- Purpose: turns shop air into the push that frees a tool from a milling spindle.
- Datum: spindle axis; z = 0 is the cylinder's underside, up is positive.
- Cylinder: bore 250 mm, closed by a lid at z = 80. Its floor is at z = 37.5, and the piston must travel 12.5 mm before it meets it.
- Rod bush: bore 40 mm, from z = 1 to 13.
- Return spring: 72 mm outside, 58 mm inside. It stands on z = 14 and should be 56 mm long at rest.
- Below: a bolt with an M16 shank 32 mm long carries the striker and a switch disc, whose top lies at z = -14.
- Some of the air must pass down through the bolt to blow the spindle's taper clean.
- Pressure: 6 bar, at most 6.9.
- 40 are needed a year.

The floor at 37.5 and a 12.5 mm stroke put the underside at z = 50, so the head is 30 mm thick. It is 249.8 mm across, with a groove 6.6 mm wide and 241.6 mm across for a 5 mm O-ring, which the bore squeezes to 4.2 mm.

The spring needs 56 mm of height, more than the space below the head. A ring-shaped recess, 46 to 92 mm across and 20 mm deep, takes its upper end and leaves a 10 mm web. That web is the weak place. At 6.9 bar about 29 kN cross it: 203 N/mm at its inner edge x 11.5 mm x 6 / 10² = 140 N/mm², before any tilt of the rim is added. Hence 7075-T6.

Rod and head are turned in one piece, so no joint carries the push. The rod ends at z = -14 with the M16 thread, and a 6.6 mm hole right through feeds the cleaning air.

The part in build123d (millimetres):

```python
"""Release piston."""

import math
from build123d import *

UP = (0, 0, 1)
CUT = Mode.SUBTRACT
CLEARANCE = {3: 3.4, 4: 4.5, 5: 5.5, 6: 6.6, 8: 9, 10: 11, 12: 13.5, 16: 17.5, 24: 26}
G1_8, G1_4, G3_8, G1_2 = 9.73, 13.16, 16.66, 20.96  # pipe threads, ISO 228
PITCH = {3: 0.5, 4: 0.7, 5: 0.8, 6: 1, 8: 1.25, 10: 1.5, 12: 1.75, 16: 2, 24: 3, G1_8: 0.907, G1_4: 1.337, G3_8: 1.337, G1_2: 1.814}
DRAWBAR_TOP = 640
RELEASE_Z = 675
RELEASE_H = 80
RELEASE_BORE = 250
RELEASE_GAP = 5
PISTON_T = 30
PISTON_ROD = 40
PISTON_WEB = 10
STRIKER_Z = DRAWBAR_TOP + RELEASE_GAP
STRIKER_HEAD = 8
STRIKER_L = 32
SWITCH_DISC_T = 8
PISTON_FOOT, PISTON_RECESS = STRIKER_Z + STRIKER_HEAD + SWITCH_DISC_T - RELEASE_Z, (46, 92)


def tan(angle):
    return math.tan(math.radians(angle))


def outline(points):
    """A sketch through corners (u, v) or (u, v, radius)."""
    corners = []
    for before, here, after in zip(points[-1:] + points[:-1], points, points[1:] + points[:1]):
        p, r = Vector(here[:2]), here[2] if len(here) > 2 else 0
        a, b = (Vector(before[:2]) - p).normalized(), (Vector(after[:2]) - p).normalized()
        half = math.radians(a.get_angle(b)) / 2
        corners.append([p + a * (r / math.tan(half)), p + (a + b).normalized() * (r / math.sin(half) - r), p + b * (r / math.tan(half))] if r else [p])
    edges = []
    for corner, following in zip(corners, corners[1:] + corners[:1]):
        if len(corner) == 3:
            edges.append(Edge.make_three_point_arc(*corner))
        if (corner[-1] - following[0]).length > 1e-6:
            edges.append(Edge.make_line(corner[-1], following[0]))
    return Face(Wire(edges))


def rods(d, length, way, *starts, mode=Mode.ADD):
    """Round bosses, or with mode=CUT holes, from each start along the way."""
    add([Solid.make_cylinder(d / 2, length, Plane(start, z_dir=way)) for start in starts], mode=mode)


def turned(profile, mode=Mode.ADD):
    """Revolves (radius, z) about Z."""
    add(Solid.revolve(Plane.XZ.location * outline(profile), 360, Axis.Z), mode=mode)


def stepped(start, *steps, bore=0, lead=0, mode=Mode.ADD):
    """A shaft or bore along Z from start, in steps (diameter, up to z), with a lead-in chamfer at each end."""
    profile, z = [], start
    for d, end in steps:
        profile += [(d / 2, z), (d / 2, end)]
        z = end
    if lead:
        first, last = profile[0][0], profile[-1][0]
        profile = [(first - lead, start), (first, start + lead), *profile[1:-1], (last, z - lead), (last - lead, z)]
    turned([(bore / 2, start), *profile, (bore / 2, z)], mode)


def chamfered_steps(start, steps, lead, outward):
    """(radius, z) along steps (diameter, up to z); each edge that stands proud is chamfered, but not the edges of a groove."""
    sizes, profile = [-math.inf, -math.inf, *(outward * d for d, _ in steps), -math.inf, -math.inf], []
    for k, ((d, end), z) in enumerate(zip(steps, [start, *(end for _, end in steps)]), 2):
        beside = [sizes[k + s] if sizes[k + s] > sizes[k] else max(sizes[k + s], sizes[k + 2 * s]) for s in (-1, 1)]
        first, last = (min(lead, round((sizes[k] - other) / 4, 1)) if sizes[k] - other > 1 else 0 for other in beside)
        profile += dict.fromkeys([(d / 2 - outward * first, z), (d / 2, z + first), (d / 2, end - last), (d / 2 - outward * last, end)])
    return profile


def journals(start, *steps, lead=1):
    """A turned shaft along Z."""
    turned([(0, start), *chamfered_steps(start, steps, lead, 1), (0, steps[-1][1])])


def core_size(d, pitch):
    """The stock drill for a thread."""
    return round(d - pitch, 1) if d - pitch <= 13 else round(2 * (d - pitch)) / 2


def drill_point(d, depth, angle=140):
    return [(d / 2, depth), (0, depth + d / 2 * tan(90 - angle / 2))]


def tapped_end(d, depth, pitch):
    return [(d / 2, depth), (core_size(d, pitch) / 2, depth), *drill_point(core_size(d, pitch), depth + 2 * pitch)]


def drills(profile, way, spots):
    drill = Solid.revolve(Plane.XZ.location * outline(profile), 360, Axis.Z)
    return [Plane(p, z_dir=way).location * drill for p in spots]


def tapped(d, depth, way, *spots, pitch=None):
    add(drills([(0, 0), (d / 2, 0), *tapped_end(d, depth, pitch or PITCH[d])], way, spots), mode=CUT)


foot, land = PISTON_FOOT, RELEASE_BORE - 0.2
with BuildPart() as piston:
    journals(RELEASE_H - PISTON_T, (land, RELEASE_H - 18.3), (RELEASE_BORE - 8.4, RELEASE_H - 11.7), (land, RELEASE_H))
    stepped(RELEASE_H - PISTON_T, (PISTON_RECESS[1], RELEASE_H - PISTON_WEB), bore=PISTON_RECESS[0], mode=CUT)
    journals(foot, (PISTON_ROD - 0.05, RELEASE_H - 1))
    tapped(16, STRIKER_L, UP, (0, 0, foot))
    rods(CLEARANCE[6], RELEASE_H - foot, UP, (0, 0, foot), mode=CUT)

result = piston.part
```
